- Carries a robot's tilting torch head and its drive gears, 0.72 m out on the arm, so weight counts. 1,000 a year.
- Datum: tilt axis, along x; distances z rearward.
- Forearm end at z 90: 94 x 80 mm, M6 threads at (±26, ±31), 5 mm dowels at (0, ±31). Two 44 mm gears stick out 23 mm from its centre.
- Lay shafts at x ±31.5, parallel to the arm: 23 mm gear behind z 67.5, 22 x 6 ball bearing ahead of it, 16 x 10 needle cup from z 43 to 33, 14.7 mm bevel pinion from z 30 to 21.
- Each drives a 60 mm crown wheel on the tilt axis, x 35.3 to 44, whose 30 mm hub starts at 33.5.
- Tilt bearings 32 x 7, inner faces at x ±22.5.
- Head: 40 wide, radius 42, with a 64 mm nose 58 to 75 out; swings ±115°.
- Side covers: 84 mm, seated at x ±45, four M3 on a 69 circle.
- Roll torque 40 N m, tilt 22. Greased inside, spatter outside.

Weight at the arm's end points to aluminium, and the shape to a casting: A356, sand cast, then milled.

The head sets the gap. At 41 mm wide, with its floor 43.5 mm behind the axis, it leaves 0.5 mm at each side and 1.5 mm behind. Hollows in the floor's upper and lower edges let the wide nose dip in at the ends of its swing.

From the rear, a 48 mm pocket takes the arm's gears and runs into two 25 mm pockets for the lay gears, so that they mesh. Between this gear room and the gap 22.5 mm of metal remains. The lay shafts' seats, dowel holes and joint face are cut in one set-up, because they decide that mesh. From the sides come a 62 mm pocket for each crown wheel and the 32 mm tilt seats.

The four screws sit in open slots above and below, with 8 mm under their heads, so a key reaches them without opening the wrist. Roll torque puts only about 250 N on each.

CAD program (CadQuery, mm):

```python
"""Wrist fork. The origin is on the tilt axis, midway between the cheeks; x runs to the right, y down and z forward, so the brief's rearward distances are negative here."""

import math
import cadquery as cq

FOREARM = 720
DRAFT = 1.5
EDGE = 0.5  # lead-in chamfer
PRESS = 0.02
TIGHT = 0.03
CLEAR = {3: 3.4, 4: 4.5, 5: 5.5, 6: 6.6, 8: 9, 10: 11, 16: 18}
SHAFT_GEAR, LAY_GEAR = dict(module=1, teeth=42), dict(module=1, teeth=21)


def centres(a, b):
    return a["module"] * (a["teeth"] + b["teeth"]) / 2


SIDES = (-1, 1)


def polar(r, angle, x=0, y=0):
    return x + r * math.cos(math.radians(angle)), y + r * math.sin(math.radians(angle))


def circle_of(d, count, start=0, x=0):
    return [polar(d / 2, start + 360 * k / count, x) for k in range(count)]


def corners(x, y):
    return [(x, y), (-x, y), (-x, -y), (x, -y)]


CENTRE = [(0, 0)]
DRILL_POINT = 0.18  # height of a 140 degree point, in diameters


def drilled(d, core, depth):
    """A reamed or tapped hole along +z, its core drilled 1 mm deeper and pointed."""
    end = depth + 1
    return (
        cq.Workplane("XZ")
        .polyline([(0, 0), (d / 2, 0), (d / 2, depth), (core / 2, depth), (core / 2, end), (0, end + core * DRILL_POINT)])
        .close()
        .revolve(360, (0, 0, 0), (0, 1, 0))
    )


def milled(z, points, d, depth):
    """Round pockets that run forward from z."""
    return cq.Workplane("XY", origin=(0, 0, z)).pushPoints(points).circle(d / 2).extrude(depth)


def panel(x0, x1, y0, y1, radius):
    points = [(x0, y0), (x1, y0), (x1, y1), (x0, y1), (x0, y0)]
    return cq.Sketch().polygon(points).vertices().fillet(radius).reset()


def limb_section(x0, x1, half, radius):
    """A rounded box whose two ends lean in from the parting at y = 0."""
    lean = half * math.tan(math.radians(DRAFT))
    points = [(x1, 0), (x1 - lean, half), (x0 + lean, half), (x0, 0), (x0 + lean, -half), (x1 - lean, -half)]
    face = cq.Face.makeFromWires(cq.Wire.makePolygon([cq.Vector(*p) for p in points], close=True))
    return face.fillet2D(radius, [v for v in face.Vertices() if abs(v.Center().y) > 1]).outerWire()


def limb(rows, stations=14):
    """A smooth body along z through rows (z, x0, x1, half width, corner radius)."""
    rates = [[(v - u) / (b[0] - a[0]) for u, v in zip(a, b)] for a, b in zip(rows, rows[1:])]
    slopes = [rates[0], *([2 * p * q / (p + q) if p * q > 0 else 0 for p, q in zip(a, b)] for a, b in zip(rates, rates[1:])), rates[-1]]
    sections = []
    for i in range(stations + 1):
        z = rows[0][0] + (rows[-1][0] - rows[0][0]) * i / stations
        k = max(j for j in range(len(rates)) if rows[j][0] <= z)
        h = rows[k + 1][0] - rows[k][0]
        t = (z - rows[k][0]) / h
        _, x0, x1, half, radius = [(1 + 2 * t) * (1 - t) ** 2 * a + t * (1 - t) ** 2 * h * p + t * t * (3 - 2 * t) * b + t * t * (t - 1) * h * q
                                   for a, b, p, q in zip(rows[k], rows[k + 1], slopes[k], slopes[k + 1])]
        sections.append(limb_section(x0, x1, half, radius).moved(cq.Location(cq.Vector(0, 0, z))))
    return cq.Workplane(obj=cq.Solid.makeLoft(sections))


SMALL_BEARING = dict(bore=10, outside=22, width=6)
TUBE_END = FOREARM - 90
FORK_SCREWS = corners(26, 31)
FORK_DOWELS = [(0, 31), (0, -31)]
THROAT, FORK_BACK, FORK_GAP, FORK_FACE, FORK_HALF, WRIST_R = -43.5, TUBE_END - FOREARM, 20.5, 45, 50, 42
SHAFT_GEAR_Z = (TUBE_END + 6, TUBE_END + 17)  # middles of the gears on the two shafts
INNER_END = SHAFT_GEAR_Z[1] + 6
LAY_X, LAY_MIDDLE, LAY_END = centres(SHAFT_GEAR, LAY_GEAR), FOREARM - sum(SHAFT_GEAR_Z) / 2, 11
LAY_SEAT = LAY_MIDDLE - LAY_END
TILT_BEARING, TILT_BEARING_X = dict(bore=20, outside=32, width=7), 22.5  # 6804-2RS
NEEDLES = dict(bore=12, outside=16, width=10)  # HK1210
FORK_ROWS = [(FORK_BACK, -47, 47, 40, 20), (-45, -48.5, 48.5, 41, 15), (0, -49, 49, 41.5, 12)]
FORK_SEAT, FORK_SLOT, SLOT_FLOOR, CROWN_FLOOR, SIDE_SCREWS = -82, 8.5, 25.5, 34.5, circle_of(69, 4, 45)
LAY_SHAFTS = circle_of(2 * LAY_X, 2)


def wrist_fork_body():
    fork = (
        cq.Workplane("XY")
        .cylinder(2 * FORK_HALF, WRIST_R)
        .rotate((0, 0, 0), (0, 1, 0), 90)
        .intersect(
            cq.Workplane("XY")
            .add(limb_section(-48, 48, FORK_HALF, 3))
            .toPending()
            .extrude(FORK_HALF, both=True)
        )
        .union(limb(FORK_ROWS, stations=4))
    )
    # the nose dips into these at the ends of its swing
    dip = (
        cq.Workplane("XY")
        .placeSketch(*[
            panel(-half, half, z, THROAT + 8, 3).moved(cq.Location(cq.Vector(0, 0, y)))
            for y, half, z in ((27, FORK_GAP + 0.5, THROAT + 1), (43, FORK_GAP + 1.5, -61))
        ])
        .loft()
        .rotate((0, 0, 0), (1, 0, 0), 90)
    )
    return fork.cut(dip).cut(dip.mirror("XZ"))


part = wrist_fork_body().cut(
    cq.Workplane("XY", origin=(0, 0, THROAT)).rect(2 * FORK_GAP, 120).extrude(60 - THROAT)
)

# pockets that take the fork's screws and their key
slots = (
    cq.Workplane("XZ", origin=(0, -SLOT_FLOOR, 0))
    .pushPoints([(x, (FORK_SEAT + THROAT - 3) / 2) for x, _ in FORK_SCREWS[:2]])
    .rect(2 * FORK_SLOT, THROAT - 3 - FORK_SEAT)
    .extrude(WRIST_R - SLOT_FLOOR)
    .edges("|Y")
    .fillet(FORK_SLOT - 5)
)
part = part.cut(slots).cut(slots.mirror("XZ"))

# gear room, layshaft bearings and joint at the back
part = (
    part.cut(milled(FORK_BACK, CENTRE, 48, INNER_END + 1 - TUBE_END))
    .cut(milled(FORK_BACK, LAY_SHAFTS, 25, -LAY_SEAT - FORK_BACK))
    .cut(milled(-LAY_SEAT, LAY_SHAFTS, SMALL_BEARING["outside"] + 0.04, SMALL_BEARING["width"]))  # play for retaining compound
)
needle_seat = drilled(NEEDLES["outside"] - TIGHT, 15.5, 39.5)  # R6, for a drawn cup in light metal
for x, y in LAY_SHAFTS:
    part = part.cut(needle_seat.translate((x, y, SMALL_BEARING["width"] - LAY_SEAT)))
part = part.cut(milled(FORK_BACK, FORK_SCREWS, CLEAR[6], FORK_SEAT - FORK_BACK))
dowel_hole = drilled(5 + PRESS, 4.8, 9)
for x, y in FORK_DOWELS:
    part = part.cut(dowel_hole.translate((x, y, FORK_BACK)))

# cheek face, crown pocket and tilt bearing seat, along the tilt axis
bearing_r = TILT_BEARING["outside"] / 2
cheek = (
    cq.Workplane("XY")
    .polyline([
        (FORK_GAP, 0),
        (FORK_HALF, 0),
        (FORK_HALF, WRIST_R + 0.5),
        (FORK_FACE, WRIST_R + 0.5),
        (FORK_FACE, 31),
        (CROWN_FLOOR, 31),
        (CROWN_FLOOR, bearing_r + EDGE),
        (CROWN_FLOOR - EDGE, bearing_r),
        (TILT_BEARING_X, bearing_r),
        (TILT_BEARING_X, 14.5),
        (FORK_GAP, 14.5),
    ])
    .close()
    .revolve(360, (0, 0, 0), (1, 0, 0))
)
part = part.cut(cheek).cut(cheek.mirror("YZ"))

side_tap = drilled(3, 2.5, 7)
for s in SIDES:
    inward = side_tap.rotate((0, 0, 0), (0, 1, 0), -90 * s)
    for y, z in SIDE_SCREWS:
        part = part.cut(inward.translate((s * FORK_FACE, y, z)))

result = part
```
